- Slow countershaft of a robot's wrist gearbox: it takes torque from a pressed-on wheel and drives the output gear. Peak torque 92 N·m, in both directions.
- Datum: one wall of the gear room, z = 0; the other is at 33 mm. A 1 mm thrust washer lies against each.
- Inside: two needle cages, 15 x 21 x 15 mm, whose rollers run directly on this part.
- Wheel: bore 33.00 mm, 3 mm keyway, from z = 1.5 to 13.5.
- Output gear: module 2, 20°, profile shift −0.2, z = 14 to 32, with 60 teeth in one gearbox and 50 in the other. The reduction must be at least 2.6 in both.
- We can hob teeth but not grind them. It runs in grease; two per arm, 1,200 a year.

Nineteen teeth is the most that keeps the reduction: 50/19 = 2.63. More teeth mean more metal over the needles, and here 6.4 mm remains between tooth root and bore. The root circle, 33.8 mm, also stands just above the 33.06 mm wheel seat, so the hob can run out over the seat without touching it.

The seat is 0.06 mm larger than the wheel's bore. That presses with about 105 MPa and holds some 260 N·m by friction, against 92; a 3 mm key backs it up.

The squeeze closes the 21 mm bore by about 0.035 mm, too much for a needle raceway, so the bore is honed last, with the wheel on.

The steel is 16MnCr5, case-hardened for both teeth and raceway. The length of 30.8 mm leaves 0.2 mm of end play between the washers.

The part in CadQuery (millimetres):

```python
"""Second shaft."""

import math
import cadquery as cq

LEAD_IN = 0.5
SECOND_SHRINK = 0.06
EASY = 0.01  # the needles' raceway is this much over its nominal 21 (G6)
END_PLAY = 0.2  # of a countershaft between its thrust washers

# Spur teeth, 20 degrees, from z = start to end
MODULE = 2
COUNT = 19
TEETH_START = 13.5
SHIFT = 0.2
TIP = MODULE * (COUNT + 2 + 2 * SHIFT)
ROOT = TIP - 4.5 * MODULE
THINNING = 0.02 * MODULE  # by this a tooth is cut under its nominal thickness

SECOND_CAGE = (15, 21, 15)
SHAFT_START = 1 + END_PLAY
SHAFT_END = 32
SECOND_SEAT = 33
KEY = 3
KEY_SUNK = 1.8
SECOND_KEY = (SECOND_SEAT, 7.4, 10)


def polar(radius, angle):
    return (radius * math.cos(math.radians(angle)), radius * math.sin(math.radians(angle)))


def turn():
    """The turned blank, with a lead-in on each standing edge."""
    seat = (
        cq.Workplane("XY", origin=(0, 0, SHAFT_START))
        .circle((SECOND_SEAT + SECOND_SHRINK) / 2)
        .extrude(TEETH_START - SHAFT_START)
        .faces("<Z").edges().chamfer(LEAD_IN)
    )
    rim = (
        cq.Workplane("XY", origin=(0, 0, TEETH_START))
        .circle(TIP / 2)
        .extrude(SHAFT_END - TEETH_START)
        .edges("%CIRCLE").chamfer(LEAD_IN)
    )
    return (
        seat.union(rim)
        .faces(">Z").workplane(origin=(0, 0, SHAFT_END))
        .hole(SECOND_CAGE[1] + EASY)
        .faces("<Z or >Z").edges(cq.selectors.RadiusNthSelector(0)).chamfer(LEAD_IN)
    )


def keyseat(seat, at, length):
    floor, top = seat / 2 - KEY_SUNK, seat / 2 + 0.2
    return (
        cq.Workplane("YZ", origin=(floor, 0, at))
        .slot2D(length, KEY, 90)
        .extrude(top - floor)
    )


def hob(blank):
    """Cuts the gaps between involute teeth."""
    pressure, pitch = math.radians(20), MODULE * COUNT / 2
    base, root, top = pitch * math.cos(pressure), ROOT / 2, TIP / 2 + 0.1 * MODULE
    gap = (MODULE * (math.pi / 2 - 2 * SHIFT * math.tan(pressure)) + THINNING) / (2 * pitch)

    def involute(r):
        a = math.acos(min(base / r, 1))
        return math.tan(a) - a

    def flank(r, side):
        return polar(r, side * math.degrees(gap + involute(r) - involute(pitch)))

    radii = [base + (top - base) * share for share in (0, 0.15, 0.4, 0.7, 1)]
    left = [flank(r, 1) for r in radii]
    right = [flank(r, -1) for r in radii]
    one = (
        cq.Workplane("XY", origin=(0, 0, TEETH_START))
        .moveTo(*flank(root, 1))
        .lineTo(*left[0])
        .spline(left[1:], includeCurrent=True)
        .threePointArc((top, 0), right[-1])
        .spline(right[-2::-1], includeCurrent=True)
        .lineTo(*flank(root, -1))
        .threePointArc((root, 0), flank(root, 1))
        .close()
        .extrude(SHAFT_END - TEETH_START)
    )
    for k in range(COUNT):
        blank = blank.cut(one.rotate((0, 0, 0), (0, 0, 1), (k + 0.5) * 360 / COUNT))
    return blank


result = hob(turn().cut(keyseat(*SECOND_KEY)))
```
